This is the right-hand cover round a moving counterweight behind a column. Hands must stay out. x runs rearward from the rail line, y to the right from the centreline, z up from the floor.

- Column: rear face at x 57, with M6 threads at y 28, z 250, 600, 1,520 and 1,680.
- Stop screws: on the centreline at z 324, 346, 1,462 and 1,484, heads 14 mm wide; they must stay reachable.
- Service opening: y ±33, z 359 to 520, to be kept clear.
- Pulley brackets: out to y 46, above z 1,745.
- Weights: out to y 122, their lock strip to y 125.
- Rear cover: its flange lies inside yours, outer face at y 128, with M5 nuts at x 286, z 810, 976 and 1,138; it ends at x 298.
- Cable hook: M5 studs at x 153 and 209, z 1,040.
- Floor mat at z 135; cap at z 1,915, with a 15 mm front corner.

Make 60 a year.

One bend does the job: a side wall and a front flange that screws flat to the column. I laser cut it from 2 mm DC01 and bend it to an L, 1,780 mm tall. The outer face is at y 130, so the inside lies on the rear cover's flange and clears the weights by 6 mm and their lock strip by 3 mm. A 13 mm inside radius gives 15 mm outside, to match the cap.

The flange stops at y 12. That leaves the stop screws' 14 mm heads in the open, so they can be tightened with the cover on. The upper stop itself reaches y 12.5 and can't come straight out past the flange; to change it, take the cover off first. The service opening is cut out to y 35, 2 mm wider than the hole behind it. At the top, a notch out to y 49.5 from z 1,725 clears the pulley brackets by 3.5 mm.

Four 6.6 mm holes take the column screws. Five 5.5 mm holes in the side serve the rear cover and the hook. The blank's outline is deburred by 0.25 mm, the service opening and the top notch included. Hands go through the opening, so the program makes both cut-outs before it breaks the edges; cut afterwards, they would keep the laser's sharp edges.

The part in build123d (millimetres):

```python
"""Right housing."""

import functools
import math
from collections import namedtuple
from build123d import *

AXIS_Z = 1079                           # the lift's reference height, from which its stops are worked out
LIFT_DOWN, LIFT_UP = 375, 475           # the lift's travel from there, down and up
DECK = 132
MAT_T = 3
MAT_TOP = DECK + MAT_T
MAST_X = 7
MAST = 100
TOP = 1915
MAST_X1 = MAST_X + MAST / 2
EDGE_BREAK = 0.25                       # brushed onto the outline of blanks that are too large to tumble
HOUSING_X1, HOUSING_Y, HOUSING_T, HOUSING_R = 298, 130, 2, 13
HOUSING_GAP, HOUSING_SCREWS = 12, [(y, z) for y in (-28, 28) for z in (250, 600, 1520, 1680)]
EDGE_X = 286
SIDE_X = 79
BRACKET_Z, SPARE_Z, POCKET_Z, RACK_Z = (976, 1138), 810, (570, 863), (181, 419)
SIGHT_HOLE = (241, 1877)
HOOK_X = 181
HOOK_STUDS = [(HOOK_X + s * 28, 1040) for s in (-1, 1)]
CHEEK_Y = 34
CHEEK_T = 12
NOTCH_Z = 1725
STOP_H = 40
STOP_SILL = 24
BUFFER_H = 20
TONGUE_Z0 = -329
TONGUE_Z1 = -121
LOWER_STOP_Z = AXIS_Z + TONGUE_Z0 - LIFT_DOWN - BUFFER_H - STOP_H / 2
UPPER_STOP_Z = AXIS_Z + TONGUE_Z1 + LIFT_UP + BUFFER_H + STOP_H / 2
HAND_W, HAND_R, HAND_HOLES = 66, 10, [(LOWER_STOP_Z + STOP_SILL, 520), (765, 1005), (1330, UPPER_STOP_Z - STOP_SILL)]
PITCH = {4: 0.7, 5: 0.8, 6: 1, 8: 1.25, 10: 1.5, 12: 1.75, 16: 2}
TAP_DRILL = {4: 3.3, 5: 4.2, 6: 5, 8: 6.8, 10: 8.5, 12: 10.2, 16: 14}
CLEARANCE = {4: 4.5, 5: 5.5, 6: 6.6, 8: 9, 10: 11, 12: 13.5, 16: 17.5}
COUNTERBORE = {5: (10, 5.5), 6: (11, 6.5), 8: (15, 8.5), 10: (18, 10.5)}
CLINCH_HOLE = {5: 6.4, 6: 8.7}
Y = (0, 1, 0)
NX = (-1, 0, 0)
NY = (0, -1, 0)
Bore = namedtuple("Bore", "kind d at way depth blind sink recess", defaults=(False, 0, None))


def drilled(d, spots, way, depth, **more):
    return [Bore("drill", d, at, way, depth, **more) for at in spots]


def cleared(m, spots, way, depth, head=""):
    """Clearance holes for screws; head is "sunk" for a countersink, "bored" for a counterbore."""
    return drilled(CLEARANCE[m], spots, way, depth, sink=2.24 * m if head == "sunk" else 0, recess=COUNTERBORE[m] if head == "bored" else None)


def drill_depth(h):
    """How deep the drill's full diameter goes: a blind thread has three pitches of run-out."""
    return h.depth + (3 * PITCH[h.d] if h.blind and h.kind == "tap" else 0)


@functools.cache
def hole_tool(h):
    """What one hole takes away, from z = 0 along +z."""
    r = h.d / 2
    mouth = [(h.recess[0] / 2, 0), (h.recess[0] / 2, h.recess[1]), (r, h.recess[1])] if h.recess else [(h.sink / 2, 0), (r, h.sink / 2 - r)] if h.sink else [(r, 0)]
    core = TAP_DRILL[h.d] / 2 if h.kind == "tap" else r
    run_out = [(core, h.depth), (core, drill_depth(h))] if h.blind and h.kind == "tap" else []
    tip = drill_depth(h) + (core / math.tan(math.radians(59)) if h.blind else 0)
    return Solid.revolve(Plane.XZ * outline([(0, 0), *mouth, (r, h.depth), *run_out, (0, tip)]), 360, Axis.Z)


def cut_holes(holes):
    add([hole_tool(h._replace(at=None, way=None)).moved(Plane(h.at, z_dir=h.way).location) for h in holes], mode=Mode.SUBTRACT)


def at_z(z):
    """Sketch in x, y; extrudes toward +z."""
    return Plane.XY.offset(z)


def at_x(x):
    """Sketch in y, z; extrudes toward +x."""
    return Plane.YZ.offset(x)


def outline(corners):
    """A face through corners (a, b), or (a, b, radius) where the corner is rounded."""
    spots, runs = [Vector(c[0], c[1]) for c in corners], []
    for k, (corner, p) in enumerate(zip(corners, spots)):
        if len(corner) < 3:
            runs.append((p,))
            continue
        back, on = (spots[k - 1] - p).normalized(), (spots[(k + 1) % len(spots)] - p).normalized()
        half = math.radians(back.get_angle(on)) / 2
        leg, rise = corner[2] / math.tan(half), corner[2] / math.sin(half) - corner[2]
        runs.append((p + back * leg, p + (back + on).normalized() * rise, p + on * leg))
    edges = [Edge.make_three_point_arc(*run) for run in runs if len(run) == 3]
    edges += [Edge.make_line(a[-1], b[0]) for a, b in zip(runs, runs[1:] + runs[:1]) if (a[-1] - b[0]).length > 1e-6]
    face = Face(Wire(edges))
    return face if face.normal_at().Z > 0 else -face


def box_outline(a0, a1, b0, b1, r=0):
    return outline([(a, b, r) if r else (a, b) for a, b in ((a0, b0), (a1, b0), (a1, b1), (a0, b1))])


def folded(path, t, r):
    """The section of a sheet that lies to the left of path, bent at each corner with inside radius r."""
    spots = [Vector(*p) for p in path]
    lefts = [Vector(a.Y - b.Y, b.X - a.X).normalized() for a, b in zip(spots, spots[1:])]
    near, far = [path[0]], [tuple(spots[0] + lefts[0] * t)[:2]]
    for p, a, b in zip(spots[1:], lefts, lefts[1:]):
        q, turns_left = p + (a + b) * (t / (1 + a.dot(b))), a.cross(b).Z > 0
        near.append((p.X, p.Y, r + t if turns_left else r))
        far.append((q.X, q.Y, r if turns_left else r + t))
    return outline(near + [path[-1], tuple(spots[-1] + lefts[-1] * t)[:2]] + far[::-1])


def creases(solid):
    """The edges at which two faces meet at an angle."""
    sides = {}
    for face in solid.faces():
        for edge in face.edges():
            sides.setdefault(edge, []).append(face.normal_at(edge @ 0.5))
    return [edge for edge, normals in sides.items() if normals[0].get_angle(normals[-1]) > 3]


def break_edges(piece, size, but=lambda edge: False):
    """Deburrs the outline drawn so far; a size of 0 leaves it square, as the laser cuts it."""
    if size:
        chamfer([edge for edge in creases(piece.part) if not but(edge)], size)


REAR_NUTS = [(6, -1, z) for z in BRACKET_Z] + [(5, -1, z) for z in POCKET_Z + RACK_Z] + [(5, 1, z) for z in (*BRACKET_Z, SPARE_Z)]
HOUSING_SEATS = cleared(6, [(MAST_X1 + HOUSING_T, y, z) for y, z in HOUSING_SCREWS], NX, HOUSING_T)
HOUSING_NUTS = drilled(CLINCH_HOLE[5], [(SIDE_X, HOUSING_T - HOUSING_Y, z) for z in POCKET_Z + RACK_Z], NY, HOUSING_T)
EDGE_SEATS = [h for m, s, z in REAR_NUTS for h in cleared(m, [(EDGE_X, s * HOUSING_Y, z)], (0, -s, 0), HOUSING_T)]
HOUSING_HOLES = (HOUSING_SEATS + HOUSING_NUTS + EDGE_SEATS + cleared(5, [(x, HOUSING_Y, z) for x, z in HOOK_STUDS], NY, HOUSING_T)
                 + drilled(8, [(SIGHT_HOLE[0], -HOUSING_Y, SIGHT_HOLE[1])], Y, HOUSING_T))
edge = EDGE_BREAK
side = 1
edge = edge

notch, path = CHEEK_Y + CHEEK_T + 3.5, [(HOUSING_X1, side * HOUSING_Y), (MAST_X1, side * HOUSING_Y), (MAST_X1, side * HOUSING_GAP)]
with BuildPart() as piece:
    extrude(at_z(MAT_TOP) * folded(path[::side], HOUSING_T, HOUSING_R), TOP - MAT_TOP)
    extrude(at_x(MAST_X1) * box_outline(-notch, notch, NOTCH_Z, TOP + 20, 5), HOUSING_T, mode=Mode.SUBTRACT)
    extrude(at_x(MAST_X1) * box_outline(-HAND_W / 2 - 2, HAND_W / 2 + 2, *HAND_HOLES[0], HAND_R), HOUSING_T, mode=Mode.SUBTRACT)
    break_edges(piece, edge)  # after both cut-outs, as hands go through the opening
    cut_holes([h for h in HOUSING_HOLES if h.at[1] * side > 0])

result = piece.part
```
